Outer guard of a bearing's rubber seal, against chaff, stones and fingers. It also holds the seal in place for life. Heights are from the bearing's middle plane.

- Fixed neighbour, the outer ring: mouth 55.6 mm in diameter, a ledge at 7.3 mm, and above the ledge a groove 56.4 mm in diameter and 0.7 mm high, whose roof slopes back to the mouth at 45 degrees. Its face is at 9 mm; nothing may stand beyond that.
- Turning neighbour, the inner ring: 40.3 mm in diameter; on one side it ends in a chamfer from 8.6 mm. No contact, but spent grease must get out.
- Seal: rubber up to 7.75 mm high from 43.5 to 52 mm diameter, then sloping down. It wants about 0.15 mm of squeeze near 52 mm, and its lip must be free to lift.
- The seal may push outward with about 75 N.
- Damp and dust; 60,000 a year.

Soft DC01 strip, 0.3 mm thick, can be drawn to a shallow cup and still be curled afterwards, so the plate fastens itself. Zinc plating handles the damp.

The rim stands on the ledge at 7.3 mm. It is rolled round through 210 degrees and spread 0.02 mm a side past the groove's bottom, where the sloping roof wedges it down. No separate ring is needed.

From the rim the plate steps up at about 52 mm diameter, and that step presses on the rubber over the seal's edge. The flat inside it clears the rubber by 0.15 mm. A second step of 0.4 mm lifts the hub to 8.6 mm, which gives the lip room and still leaves the plate 0.4 mm behind the bearing's face.

The 41 mm bore leaves a 0.35 mm gap round the turning ring: narrow for chaff, open for grease. The bends of both steps have a 0.75 mm radius at mid-thickness, easy for this sheet.

The part in build123d (millimetres):

```python
"""Cover plate. As set: the rim stands on the outer ring's ledge, and is curled and spread into the groove. The step inside it clamps the seal."""

from math import acos, degrees
from build123d import *

RING_W = 18
CHAMFER = 0.4
LEDGE_Z = 7.3
RIM_GROOVE_D = 56.4
PLATE_BORE, PLATE_HUB_D, PLATE_FACE_D, PLATE_HUB_H = 41, 41.4, 51, 0.4
PLATE_TOP = RING_W / 2 - CHAMFER  # sunk behind the rings' faces, with its bore over the land at the rear too
PLATE_T, PLATE_BEND_R = 0.3, 0.75
CURL_R, CURL_ANGLE, CURL_GRIP = 0.35, 210, 0.02  # the rim as crimped, tight on the groove's bottom and roof


def plate_centre_line():
    """From the axis outward: hub, a step down to the face, and a step down to the ledge."""
    end = Vector(0, PLATE_TOP - PLATE_T / 2)
    with BuildLine() as line:
        for diameter, step in ((PLATE_HUB_D, PLATE_HUB_H), (PLATE_FACE_D, PLATE_TOP - PLATE_HUB_H - PLATE_T - LEDGE_Z)):
            bend = degrees(acos(1 - step / 2 / PLATE_BEND_R))
            flat = Line(end, (diameter / 2, end.Y))
            down = JernArc(flat @ 1, flat % 1, PLATE_BEND_R, -bend)
            end = JernArc(down @ 1, down % 1, PLATE_BEND_R, bend) @ 1
    return line.line, end


line, root = plate_centre_line()
with BuildPart() as plate:
    with BuildSketch(Plane.XZ):
        with BuildLine():
            add(line)
            foot = Line(root, (RIM_GROOVE_D / 2 + CURL_GRIP - PLATE_T / 2 - CURL_R, root.Y))
            JernArc(foot @ 1, foot % 1, CURL_R, CURL_ANGLE)
        trace(line_width=PLATE_T)
    revolve(axis=Axis.Z)
    Hole(PLATE_BORE / 2)

result = plate.part
```
